An underwater survey vehicle carries a streamlined fin on top of its hull, which holds its radio gear above water when it surfaces. Design the fin's body; two are needed a year.

Datum: the flat seat under the fin, at its leading edge; x aft, z up.
- The hull's axis lies 138 mm below the seat. The hull's skin, 166 mm in inside radius, must hide the fin's foot.
- Three M6 rods come up at x 95, y ±25 and at x 220, y 0. They clamp a lid on the fin's top, 276 mm up, with up to 600 N each.
- From the lid hang a 46 mm beacon at x 44 and a 44 mm antenna at x 150, which must receive through the walls.
- A stop switch sits on the starboard flank at x 80, z 235: M12 barrel, 18 mm head inside, 30 mm nut outside, 8 mm grip.
- Two cables with plugs of up to 22 mm enter from below.
- The seat rests on two 20 mm ribs, centred at x 95 and x 220. From the first rib aft, foam comes up to 2 mm below the seat.
- It floods and drains, and sees sun and 2,000 m depth.
- The printer takes 300 mm each way.

Radio has to pass through the walls and only two are made a year, so I print the fin in PETG and paint it. It floods, so depth puts no pressure difference across its 4 mm walls. It must be printed solid, though: air sealed in a sparse infill, above all in the foot, which is up to 27 mm thick, would be crushed by 200 bar.

The section has an elliptic nose and arched flanks, 269 mm long and 94 wide, which leaves room round beacon and antenna. The foot is a segment of 165 mm radius that lies under the skin with 1 mm to spare. It is 288 mm long, within the printer's reach, and a 5 mm fillet leads from it into the walls.

The floor is 6 mm thick, with 7 mm holes for the rods. Two 50 mm windows let water through. The plugs take the fore one, at x 45, as foam lies 2 mm under the other. The rods' clamping force runs down the walls as compression.

The switch needs two flat faces 8 mm apart on a curved flank, so a coned boss thickens the wall there. Its hole has a pointed roof, which prints without support.

The model, in build123d:

```python
"""Sail."""

import math
from build123d import *

HULL_R = 170
SKIN = 4
INSIDE_R = HULL_R - SKIN
RIB_T = 20
FOAM_T = 105
SAIL_RIBS_X = (1317, 1317 + RIB_T + FOAM_T)
SAIL_X, SAIL_FOOT_Z, SAIL_TOP_Z = 1232, 138, 426
SAIL_NOSE, SAIL_HALF, SAIL_FLANK_R, SAIL_TIP = 85, 47, 406, 4.5  # a chord of 269
SAIL_WALL, SAIL_BLEND, SAIL_FLOOR = 4, 5, 6  # wall and floor
FOOT_FROM, FOOT_TO, FOOT_HALF, FOOT_R = -10, 278, 86, INSIDE_R - 1
SAIL_CAP_T = 12
SAIL_H = SAIL_TOP_Z - SAIL_CAP_T - SAIL_FOOT_Z
SAIL_ROD_Y = 25
SAIL_RODS = [(SAIL_RIBS_X[0] + RIB_T / 2 - SAIL_X, y) for y in (-SAIL_ROD_Y, SAIL_ROD_Y)] + [(SAIL_RIBS_X[1] + RIB_T / 2 - SAIL_X, 0)]
SAIL_WINDOWS = [(45, 50), (155, 50)]  # flooding and cable holes in the floor
KILL_X, KILL_Z, KILL_SEAT, KILL_WALL = 80, 235, 40, 8  # the kill switch, high on the starboard flank: its place, the inner face of its boss, and the boss's thickness
KILL_D = 12
KILL_HEAD = (18, 12)
KILL_CUP = (30, 8)
UP = (Align.CENTER, Align.CENTER, Align.MIN)


def sail_outline(grow=0):
    """The sail's section, grown or shrunk all round: an elliptic nose, arched flanks and a round tail."""
    half, radius, tip = SAIL_HALF + grow, SAIL_FLANK_R + grow, max(SAIL_TIP + grow, 3)
    end = SAIL_NOSE + math.sqrt(radius**2 - (radius - half + tip) ** 2)
    with BuildSketch(mode=Mode.PRIVATE) as section:
        with BuildLine():
            EllipticalCenterArc((SAIL_NOSE, 0), SAIL_NOSE + grow, half, start_angle=90, arc_size=180)
            for side in (1, -1):
                flank = TangentArc((SAIL_NOSE, side * half), (end, side * tip), tangent=(1, 0))
            TangentArc(flank @ 1, (end, tip), tangent=flank % 1)
        make_face()
    return section.sketch


KILL_PLACE = Plane((KILL_X, KILL_SEAT, KILL_Z), x_dir=(1, 0, 0), z_dir=(0, 1, 0)).location

with BuildPart() as sail:
    with BuildSketch(Plane.YZ.offset(FOOT_FROM)):
        with Locations((0, -SAIL_FOOT_Z)):
            Circle(FOOT_R)
        Rectangle(2 * FOOT_HALF, FOOT_R, align=(Align.CENTER, Align.MIN), mode=Mode.INTERSECT)
    extrude(amount=FOOT_TO - FOOT_FROM)
    extrude(sail_outline(), SAIL_H, dir=(0, 0, 1))
    root = [e for e in sail.edges().filter_by(GeomType.BSPLINE) if SAIL_FLOOR < e.center().Z < SAIL_H / 2]
    fillet(root, SAIL_BLEND)
    extrude(Pos(Z=SAIL_FLOOR) * sail_outline(-SAIL_WALL), SAIL_H, dir=(0, 0, 1), mode=Mode.SUBTRACT)
    with Locations(*SAIL_RODS):
        Hole(3.5, SAIL_FLOOR)
    for x, d in SAIL_WINDOWS:
        with Locations((x, 0)):
            Hole(d / 2, SAIL_FLOOR)
    with Locations(KILL_PLACE):  # a boss with two flat faces for the kill switch
        inner, outer, half = KILL_HEAD[0] / 2 + 1, KILL_CUP[0] / 2, KILL_WALL / 2
        Cone(inner, inner + half, half, align=UP)
        with Locations((0, 0, half)):
            Cone(outer + half, outer, half, align=UP)
    with BuildSketch(Plane(KILL_PLACE)):  # its hole has a pointed roof, which prints without support
        r = KILL_D / 2 + 0.3
        Circle(r)
        Rectangle(r, r, rotation=-135, align=(Align.MIN, Align.MIN))
    extrude(amount=KILL_WALL, both=True, mode=Mode.SUBTRACT)

result = sail.part
```
